- The ring holds a steel ball in the top of a magnet pad, so that the pad hangs from the ball and tilts freely.
- Datum: the ball's centre, z up. The ring's seat is at z = 0, in a recess 107.5 mm across and 6 mm deep.
- Ball: 68 mm, hardened and ground. Its neck is 48 mm and points up.
- Tilt: up to 16.7° in service, stopped by other parts. The neck must never touch the ring.
- Threads in the seat: eight M8 on an 88 mm circle, 16 mm deep.
- Load from the ball: 11.3 kN lifting, and about 29.5 kN when the pad is torn off a plate. Both include 2.7 kN from the foam ring described next.
- The beam's underside is at z = 46. A foam ring, 104 mm outside and 72 mm bore, is squeezed between, needs at least 20 mm and presses down on this ring.
- Greased, with some grit; 200 a year.

Phosphor bronze runs well against a hard steel ball under slow, heavy load.

The inside is a sphere of 34.1 mm radius, 0.1 mm over the ball's. Above it the mouth opens as an 18° cone, so the neck stays clear at 16.7°. The sphere still covers 745 mm² seen from above: 15 MPa when lifting and 40 MPa at tear-off.

A height of 21 mm leaves 25 mm for the foam. Eight counterbores, 9 mm deep, sink the M8 heads below the foam's seat and leave 12 mm of bronze under them. The foam's push does not reach the screws, so at tear-off they carry 26.8 / 8 = 3.4 kN each if they share evenly.

The outside is 107 mm, loose in its recess by 0.5 mm, so the ring centres on the ball before the screws are tightened. Sphere, joint face and outside are turned in one chucking, which keeps the sphere's centre on the joint face. The mouth follows in a second.

The model, in build123d:

```python
"""Socket ring."""

import math
from build123d import *

UP = (Align.CENTER, Align.CENTER, Align.MIN)
CLEAR = {3: 3.2, 4: 4.5, 5: 5.5, 6: 6.6, 8: 9, 10: 11}
LEAD_IN = 1
BALL_D = 68
BALL_PLAY = 0.2
CUP_R = (BALL_D + BALL_PLAY) / 2
NECK_D = 48
MOUTH = 18  # the socket ring clears the neck up to this tilt, so the pad always meets the beam first
SOCKET_D = 107
SOCKET_H = 21
SOCKET_PCD = 88
SOCKET_SCREWS = 8
SOCKET_M = 8
SOCKET_SINK_D = 14.5
SOCKET_SINK = 9


def polar(diameter, count, start=0):
    """Points spread evenly round a circle."""
    return [tuple(Vector(diameter / 2, 0).rotate(Axis.Z, start + k * 360 / count))[:2] for k in range(count)]


SOCKET_HOLES = polar(SOCKET_PCD, SOCKET_SCREWS)


def socket_mouth(z):
    """Radius of the cone in the socket ring that clears the stud's neck."""
    return (NECK_D / 2 + z * math.sin(math.radians(MOUTH))) / math.cos(math.radians(MOUTH))


with BuildPart() as ring:
    Cylinder(SOCKET_D / 2, SOCKET_H, align=UP)
    chamfer(ring.edges().filter_by(GeomType.CIRCLE), LEAD_IN)
    Sphere(CUP_R, mode=Mode.SUBTRACT)
    Cone(socket_mouth(0), socket_mouth(SOCKET_H), SOCKET_H, align=UP, mode=Mode.SUBTRACT)
    with Locations(*[(x, y, SOCKET_H) for x, y in SOCKET_HOLES]):
        CounterBoreHole(CLEAR[SOCKET_M] / 2, SOCKET_SINK_D / 2, SOCKET_SINK)

result = ring.part
```
